This upright stands at the front corner of a tiny flying robot's frame, one at each end, 80 a year in all. It joins the upper and lower rails and carries the front edge of a cross web.

Measure x outboard from the robot's middle and z up from the muscle's axis. The rails' inner faces are at z = ±2.72; each rail is 0.16 mm thick, with a slot 0.72 × 0.18 mm centred at x = 5.75. The web is 0.16 mm thick, centred at x = 5.65, and reaches you with three tabs, each 0.8 mm high, at z = 0 and ±2.0.

Inboard, a bare cap at up to 1800 V moves out as far as x = 5.04; keep 0.3 mm of air. Outboard, stay within x = 6.4, where the rails end. Assume that this post alone takes the whole thrust, 0.36 N along x at mid-height, at 400 Hz. Keep it light.

A flat strip does this job, so I cut it by laser from 0.16 mm carbon laminate with the outer fibres upright.

The air gap sets the inner edge: x = 5.35 leaves 0.31 mm to the live cap. The strip is 0.85 mm wide, which puts its outer edge at 6.2, inside the rails.

Three mortises of 0.18 × 0.82 mm take the web's tabs with 0.01 mm of glue all round. The middle one sits where bending is greatest. With 0.36 N over a 5.6 mm span the moment is 0.50 N·mm, and the two legs beside the mortise see about 31 MPa, which is low for carbon.

At top and bottom a tenon 0.7 mm long passes through the rail. The strip's shoulders stop on the rails' inner faces and set their spacing. Each tenon stands 0.12 mm proud outside, so that a fillet of glue can grip it.

The model, in build123d:

```python
"""Front post, drawn lying flat: x runs outboard from the robot's middle, y up from the muscle's axis (the brief's z), and z through the sheet."""

from build123d import *

GLUE = 0.01  # a cyanoacrylate bond line; the fits need an ultraviolet laser, which holds this
FRAME_SHEET = 0.16
MORTISE = FRAME_SHEET + 2 * GLUE
RAIL_SPACING = 5.6
INSIDE_HEIGHT = RAIL_SPACING - FRAME_SHEET
POST_START, POST_WIDTH = 5.35, 0.85
TENON, TENON_X, TENON_PROUD = 0.7, 5.75, 0.12  # it stands proud of the rail to take a fillet of glue
OVER_TENONS = RAIL_SPACING + FRAME_SHEET + 2 * TENON_PROUD
WEB_X = 5.65
WEB_TAB = 0.8
WEB_TAB_PITCH = 2.0


def post_outline():
    """The strip, a tenon for each rail and three mortises for the cross web."""
    with BuildSketch() as outline:
        with Locations((POST_START, 0)):
            Rectangle(POST_WIDTH, INSIDE_HEIGHT, align=(Align.MIN, Align.CENTER))
        with Locations((TENON_X, 0)):
            Rectangle(TENON, OVER_TENONS)
        with Locations((WEB_X, 0)), GridLocations(0, WEB_TAB_PITCH, 1, 3):
            Rectangle(MORTISE, WEB_TAB + 2 * GLUE, mode=Mode.SUBTRACT)
    return outline.sketch


with BuildPart() as post:
    extrude(post_outline(), FRAME_SHEET / 2, both=True)

result = post.part
```
